We need the piece that holds a net's hoop on top of its pole. The pole is 38 mm tube and leans 30° inward. A 6 mm hole runs through it, parallel to the hoop, 10 mm below its end. The top 22 mm is bare; below that comes foam of 62 mm diameter. The hoop is a 10 mm glass-fibre rod curved to 1,530 mm radius. It crosses the pole's axis at right angles, with its centre 7.5 mm beyond the pole's end. The net's sleeve leaves 96 mm of the rod free.

A customer presses the rod in by hand and must be able to free it again without tools. In use, a 200 N sideways haul on the hoop pulls with 100 N along the pole, away from it. Outdoors, -20 to 50 °C, full sun. 80,000 a year.

It has to go together by hand, hold 100 N, and come apart on purpose. Black polypropylene, injection moulded, gives snaps that flex and stand sunlight.

The rod drops through a 26 mm mouth into an 11.5 mm seat, which leaves room for its slight curve. Two fingers, 12 mm wide and 2.2 mm thick, hang from the roof and point at the rod's axis. Pushing in bends them aside with about 40 N. A pull outward only presses them endwise, and a thumb spreads them to let go.

The socket is 22 mm deep. Four crush ribs take up the pole's play, and two lugs snap into the cross hole, reaching 0.8 mm inside the pole's surface. I estimate that the lugs hold 190 N and the fingers 350 N, both to be tested.

Openings under the fingers and over the lugs let the mould form them without slides. The 86 mm body covers the foam's end and fits the 96 mm gap.

The model, in FreeCAD:

```python
"""Pole cap."""

import FreeCAD as App
import Part
from FreeCAD import Vector
from math import cos, radians, sin, tan

POLE = 38
DRAFT = 1
ROD = 10
CAP, CAP_TOP, CAP_SOCKET, CAP_DRAFT = 86, 28, 22, 2
SLOT_SEAT, SLOT_MOUTH, SLOT_NECK = 11.5, 26, 16
CAP_WALL, CAP_RIBS, CAP_RIB, CAP_GRIP = 2.5, 4, 1.2, 0.2
LUG, LUG_WIDTH, LUG_HOLE, LUG_AT, LUG_PLAY = 0.8, 4, 6, 10, 0.5  # two lugs in the cap's socket snap into a cross hole in the pole
LUG_LAND, LUG_LEAD, SHUT_OFF = 0.5, 30, 3
FINGER, FINGER_T, FINGER_LEAN, FINGER_PLAY, FINGER_SLIT = 12, 2.2, 40, 0.5, 1.2  # two fingers lock the hoop in the slot
LUG_Z = ((LUG_HOLE / 2) ** 2 - (LUG_WIDTH / 2) ** 2) ** 0.5 - LUG_PLAY - LUG_AT
ROD_SEAT = CAP_WALL + ROD / 2

ORIGIN, X, Y, Z = Vector(0, 0, 0), Vector(1, 0, 0), Vector(0, 1, 0), Vector(0, 0, 1)


def polygon_face(points):
    """A flat face with the given corners."""
    return Part.Face(Part.makePolygon(points + [points[0]]))


def slab(outline, reach):
    """An outline of (x, z) corners, extruded along Y by reach to both sides."""
    return polygon_face([Vector(x, -reach, z) for x, z in outline]).extrude(Vector(0, 2 * reach, 0))


def flared_block(length, width, height, draft):
    """A block on the XY plane that widens by the draft angle on all four sides, with sharp corners."""
    flare = 2 * abs(height) * tan(radians(draft))
    sections = []
    for a, b, z in ((length / 2, width / 2, 0), ((length + flare) / 2, (width + flare) / 2, height)):
        sections.append(Part.makePolygon([Vector(-a, -b, z), Vector(a, -b, z), Vector(a, b, z), Vector(-a, b, z), Vector(-a, -b, z)]))
    return Part.makeLoft(sections, True, True)


def cap_body(inset):
    """The cap as a solid with its slot along Y, smaller all over by inset."""
    seat, mouth = SLOT_SEAT / 2 + inset, SLOT_MOUTH / 2 + inset
    lean = tan(radians(CAP_DRAFT))
    half = [(seat, CAP_WALL - inset), (seat + SLOT_NECK * lean, SLOT_NECK - 2 - inset / 2), (mouth - SLOT_NECK * lean, SLOT_NECK + 2 - inset / 2), (mouth, CAP_TOP + 1)]
    slot = slab(half + [(-x, z) for x, z in reversed(half)], CAP)
    radius, height = CAP / 2 - inset, CAP_SOCKET + CAP_TOP - inset
    body = Part.makeCone(radius, radius - height * lean, height, Vector(0, 0, -CAP_SOCKET))
    rim = [edge for edge in body.Edges if edge.BoundBox.ZMin > 0]
    return body.makeFillet(1.5 * CAP_WALL - inset, rim).cut(slot)


def finger_outline():
    """A finger hangs from the cap's roof and points at the rod's axis. Its corners, from the tip up its face and down its back."""
    lean, reach, roof = radians(FINGER_LEAN), ROD / 2 + FINGER_PLAY, CAP_TOP - CAP_WALL
    face, back = [(reach * sin(lean) + side * cos(lean), ROD_SEAT + reach * cos(lean) - side * sin(lean)) for side in (-FINGER_T / 2, FINGER_T / 2)]
    return [face, (face[0] + (CAP_TOP - face[1]) * tan(lean), CAP_TOP), (POLE / 2, CAP_TOP), (POLE / 2, roof), (back[0] + (roof - back[1]) * tan(lean), roof), back]


def cap_window():
    """The opening under the fingers and the slits beside them, which the mould's core forms."""
    tip, root = finger_outline()[:2]
    between = slab([tip, root, (-root[0], root[1]), (-tip[0], tip[1])], FINGER)
    window = flared_block(2 * root[0], FINGER + 2 * FINGER_SLIT, -CAP_TOP - 1, SHUT_OFF)
    return window.translated(Vector(0, 0, CAP_TOP)).cut(between)


def lug_windows():
    """The openings over the lugs, through which the mould's cavity forms their catching faces."""
    return [
        flared_block(LUG_WIDTH + 1, LUG_WIDTH + 1, CAP_WALL + 1 - LUG_Z, SHUT_OFF).translated(Vector(0, y, LUG_Z))
        for y in (POLE / 2 + 1, -POLE / 2 - 1)
    ]


bore, slope = POLE / 2 + 0.2, tan(radians(0.75 * DRAFT))

# crush ribs that take up the pole's play
rib = flared_block(2, CAP_RIB, CAP_SOCKET + CAP_TOP, 0.75 * DRAFT).translated(Vector(bore, 0, 4 - CAP_SOCKET))
ribs = [rib.rotated(ORIGIN, Z, (i + 0.5) * 360 / CAP_RIBS) for i in range(CAP_RIBS)]
ribs = ribs[0].multiFuse(ribs[1:])
ribs = ribs.cut(Part.makeCylinder((POLE - CAP_GRIP) / 2, 4 * CAP, Vector(0, 0, -2 * CAP)))

# socket for the pole
socket = polygon_face([
    Vector(bore + CAP_SOCKET * slope, 0, -CAP_SOCKET),
    Vector(bore + 2, 0, -CAP_SOCKET),
    Vector(bore + 2 + (CAP_SOCKET + CAP_TOP) * slope, 0, CAP_TOP),
    Vector(bore - CAP_TOP * slope, 0, CAP_TOP),
]).revolve(ORIGIN, Z, 360)
hollow = cap_body(CAP_WALL).cut(socket).cut(ribs)

# the rod, or a thumb, spreads the fingers from above with about 40 N; a pull on the rod only presses them endwise
finger = slab(finger_outline(), FINGER / 2)

# lugs, each with a lead-in below it
tip, root = POLE / 2 - LUG, bore + 1
lug = polygon_face([
    Vector(-LUG_WIDTH / 2, tip, LUG_Z),
    Vector(-LUG_WIDTH / 2, tip, LUG_Z - LUG_LAND),
    Vector(-LUG_WIDTH / 2, root, LUG_Z - LUG_LAND - (root - tip) / tan(radians(LUG_LEAD))),
    Vector(-LUG_WIDTH / 2, root, LUG_Z),
]).extrude(Vector(LUG_WIDTH, 0, 0))

cap = cap_body(0).cut(hollow).cut(cap_window())
for window in lug_windows():
    cap = cap.cut(window)
cap = cap.multiFuse([finger, finger.mirror(ORIGIN, X), lug, lug.mirror(ORIGIN, Y)]).removeSplitter()

result = cap
Part.show(result)
```
